- Base that keeps a spectrophotometer's optics, lamps and drive aligned under forces up to 10 N; floor of their dark rooms.
- Datum: instrument's centre; x right, y back, mm.
- Chassis below, 3 mm steel: M3 threads (22,-185) (225,-110) (155,50) (30,95) (-15,-25); 8 mm nut (230,-170); 25 mm grommets (35,-140) (205,-181).
- Bearing housing, 27.9 mm, passes through at (85,-100); M3 screws 18 mm out at 0°, 120°, 240°.
- M3 screws from above:
  - Optics (32,2.2) (50,2.2) (-8.2,-75) (-8.2,-57) (24,-49.9) (36.4,-62.9) (-28,14.2) (-40.8,27) (-61.3,-69.5) (-48.5,-82.3) (45.3,145.75) (27.9,141.1) (221.2,-65) (218.3,-47.3)
  - Steppers (52,-97) (52,-81) (162,111.7) (146,111.7)
  - Lamps (109.2,50.9) (72.8,29.9) (80,127) (102,127)
  - Drive (93/113/153/173,-139) (195.5,-165) (195.5,-113)
  - Covers (60,-206) (170,-206) (248,-60) (-40,47) (-40,-102) (9,110) (127,48) (127,165)
- Switch, M2: (71.4,-172.75) (71.4,-182.25). Spring post, 3 mm: (190,-96).
- Room: x=-83..260, y=-216..186; behind y=0 x<175, behind y=60 x>-3.
- 1,000 yearly.

Position matters here, not strength. An 8 mm aluminium plate is 70 x 8³ / (210 x 3³) = 6.3 times as stiff as the 3 mm steel chassis under it, and weighs about 2.1 kg.

The outline is laser-cut from 6061 plate, with 5 mm corner radii. It steps back at the right rear and the left rear, where the room ends, and at the left front, where nothing stands on it.

The 28 mm seat for the bearing housing and all the small holes are then cut in one set-up, so the distances between grating, slits and mirrors do not depend on re-clamping.

The plate lies flat on the chassis, which leaves no room for nuts. The 39 M3 and two M2 threads are therefore tapped straight through its 8 mm. Five 3.4 mm clearance holes take the screws into the chassis. Openings of 27 mm clear the two grommets, and one of 10 mm clears the nut.

The plate is anodised black, because it is also the floor of the dark rooms and would otherwise reflect stray light.

The model, in FreeCAD:

```python
"""Optical bench."""

import FreeCAD as App
import Part
from FreeCAD import Vector
from math import atan2, cos, degrees, radians, sin


def polar(r, angle):
    return Vector(r * cos(radians(angle)), r * sin(radians(angle)), 0)


def heading(a, b):
    return degrees(atan2(b.y - a.y, b.x - a.x))


def corners(length, width, x=0, y=0):
    return [(x + i * length / 2, y + j * width / 2) for i in (-1, 1) for j in (-1, 1)]


def pose(x=0, y=0, z=0, turn=0):
    """A position, turned about the vertical."""
    return App.Placement(Vector(x, y, z), App.Rotation(Vector(0, 0, 1), turn))


CLEAR = {2: 2.4, 3: 3.4, 4: 4.5}
RIM_Z = 50
FEET = corners(460, 340)
CHASSIS_T = 3
DECK = RIM_Z + CHASSIS_T
GROMMET_HOLE = 20
GROMMETS = {"filter": (35, -140), "drive": (205, -181), "signal": (-235, -28), "supply": (-45, 92), "link": (195, 105), "screen": (240, 105)}
BEAM_Z, BEAMS = 99, (-66, 10)
BENCH_T = 8
BENCH_Z = DECK + BENCH_T
BEAM_H = BEAM_Z - BENCH_Z
BENCH = [(-80, -110), (-8, -110), (-8, -213), (256, -213), (256, -4), (170, -4), (170, 184), (2, 184), (2, 55), (-80, 55)]
BENCH_BOLTS = [(22, -185), (225, -110), (155, 50), (30, 95), (-15, -25)]
FOCUS = 200
SLIT_T = 0.2
EXIT = Vector(5, BEAMS[0], 0)
WALK = Vector(0, 7, 0)  # the beam meets the collimator this far to either side of its middle
COLLIMATOR = EXIT + Vector(FOCUS - 3, 0, 0) + WALK  # a tilted sphere focuses short
FOLD, ENTRANCE, GRATING = Vector(41, -46, 0), Vector(41, -11, 0), Vector(85, -100, 0)
INCOMING = heading(FOLD, COLLIMATOR + WALK)
SPLIT_X = -45
LAMP_REACH, LAMP_ANGLE = 100, -60
CONDENSER = ENTRANCE + Vector(0, 138, 0)  # 15 degrees off its axis it focuses short, across the slit
DEUTERIUM = CONDENSER + polar(LAMP_REACH, LAMP_ANGLE)
FLAG = CONDENSER + polar(LAMP_REACH / 2, LAMP_ANGLE)
HALOGEN = Vector(DEUTERIUM.x, CONDENSER.y, 0)  # the deuterium arc's image in the switching mirror
LAMP_PITCH, SOCKET_PITCH, SOCKET_POST = 42, 22, 15
SEAT = 1
MOUNT_T = 5
MOUNT_HOLES = [(-12, -9), (-12, 9)]
SINE_L, SINE_ANGLE, SINE_HOME, SINE_END = 75, 19, -3, 51
ARM_PIN = 5
HOUSING_D = 28
FLANGE_T = 4
HOUSING_Z = BENCH_Z + FLANGE_T
HOUSING_HOLES = [polar(18, a) for a in (0, 120, 240)]
ZERO_ORDER = heading(GRATING, COLLIMATOR)
SCREW_Y = -139
SCREW_Z = 89
RAIL_L = 90
RAIL_H = 6.5
RAIL_SINK = 3.5
RAIL_HOLES = [(20 * k, 0) for k in (-2, -1, 1, 2, 0)]
SLIDER_L = 40
SLIDER_AT = SINE_L * sin(radians(SINE_ANGLE))
DRIVE_HOLES = [(-17, -26), (-17, 26)]
ANCHOR = Vector(190, -96, 0)
SWITCH_HOLES = [(-4.75, 0), (4.75, 0)]
STAND_T = 3
STAND_HOLES = [(-16, -24), (0, -24)]
ROTOR_Z = 5
WHEEL_PITCH = 15
FLAG_L = 80
COVER_EARS = [(60, -206), (170, -206), (248, -60), (-40, 47), (-40, -102)]
LAMP_HOUSE_SCREWS = [(9, 110), (127, 48), (127, 165)]
HOUSING = pose(GRATING.x, GRATING.y, HOUSING_Z)
SLIDER = pose(GRATING.x + SLIDER_AT + ARM_PIN / 2, SCREW_Y, SCREW_Z)
DRIVE = SLIDER * pose(SINE_END - SLIDER_AT + SLIDER_L, 0, BENCH_Z - SCREW_Z, 180)
RAIL = DRIVE * pose(RAIL_L / 2 + 0.5)
SWITCH = pose(GRATING.x + SINE_HOME - ARM_PIN / 2 - 8.1, GRATING.y - SINE_L - 2.5, BENCH_Z, -90)
UPRIGHT = App.Placement(Vector(0, 0, 0), App.Rotation(Vector(0, 1, 0), -90))
STEPPERS = [pose(EXIT.x + 23, EXIT.y - WHEEL_PITCH, BEAM_Z) * UPRIGHT,
            pose(FLAG.x + FLAG_L, FLAG.y + ROTOR_Z - SEAT, BEAM_Z, 90) * UPRIGHT]
UV_LAMP = pose(DEUTERIUM.x, DEUTERIUM.y, BENCH_Z, LAMP_ANGLE)  # its window faces the condenser
SOCKET = pose(HALOGEN.x, HALOGEN.y, BENCH_Z + SOCKET_POST)


def station(at, facing, thickness):
    """The place of a mount whose optic has its face at this point of the beam."""
    return pose(at.x, at.y, BENCH_Z, facing) * pose(-thickness)


MOUNTS = {
    "entrance": station(ENTRANCE, -90, SEAT + SLIT_T),
    "exit": station(EXIT, 0, SEAT + SLIT_T),
    "fold": station(FOLD, (90 + INCOMING) / 2, 3),
    "reference": station(Vector(SPLIT_X, BEAMS[1], 0), 225, 3),
    "splitter": station(Vector(SPLIT_X, BEAMS[0], 0), 45, 2),
    "condenser": station(CONDENSER, (LAMP_ANGLE - 90) / 2, 5),
}
COLLIMATOR_MOUNT = station(COLLIMATOR, 180 + (ZERO_ORDER + INCOMING / 2) / 2, 6)


def spots(place, points, z=0):
    """A hole pattern, carried to where its piece stands."""
    return [place.multVec(Vector(p[0], p[1], z)) for p in points]


def plan(points):
    return [(p.x, p.y) for p in points]


MOUNT_SCREWS = [p for m in (*MOUNTS.values(), COLLIMATOR_MOUNT) for p in spots(m, MOUNT_HOLES, MOUNT_T)]
STAND_SCREWS = [m.multVec(Vector(STAND_T - BEAM_H, y, z)) for m in STEPPERS for y, z in STAND_HOLES]
LAMP_SCREWS = spots(UV_LAMP, [(0, -LAMP_PITCH / 2), (0, LAMP_PITCH / 2)], 3)
SOCKET_POSTS = spots(SOCKET, [(-SOCKET_PITCH / 2, 0), (SOCKET_PITCH / 2, 0)], -SOCKET_POST)
RAIL_SCREWS = spots(RAIL, RAIL_HOLES[:4], RAIL_H - RAIL_SINK)
BENCH_TAPS = {
    2: plan(spots(SWITCH, SWITCH_HOLES)),
    3: plan(MOUNT_SCREWS + STAND_SCREWS + LAMP_SCREWS + SOCKET_POSTS + RAIL_SCREWS + spots(HOUSING, HOUSING_HOLES) + spots(DRIVE, DRIVE_HOLES)) + COVER_EARS + LAMP_HOUSE_SCREWS,
}

outline = Part.makePolygon([Vector(x, y, 0) for x, y in BENCH + BENCH[:1]])
bench = Part.Face(outline).extrude(Vector(0, 0, BENCH_T))
bench = bench.makeFillet(5, [e for e in bench.Edges if e.BoundBox.ZLength > BENCH_T / 2])

holes = [(GROMMET_HOLE + 7, [GROMMETS["filter"], GROMMETS["drive"]]), (10, [FEET[2]]), (HOUSING_D, plan([GRATING])), (CLEAR[3], BENCH_BOLTS), (3, plan([ANCHOR]))]
drills = [Part.makeCylinder(d / 2, BENCH_T + 2, Vector(x, y, -1))
          for d, points in (*holes, *BENCH_TAPS.items()) for x, y in points]

result = bench.cut(drills)
Part.show(result)
```
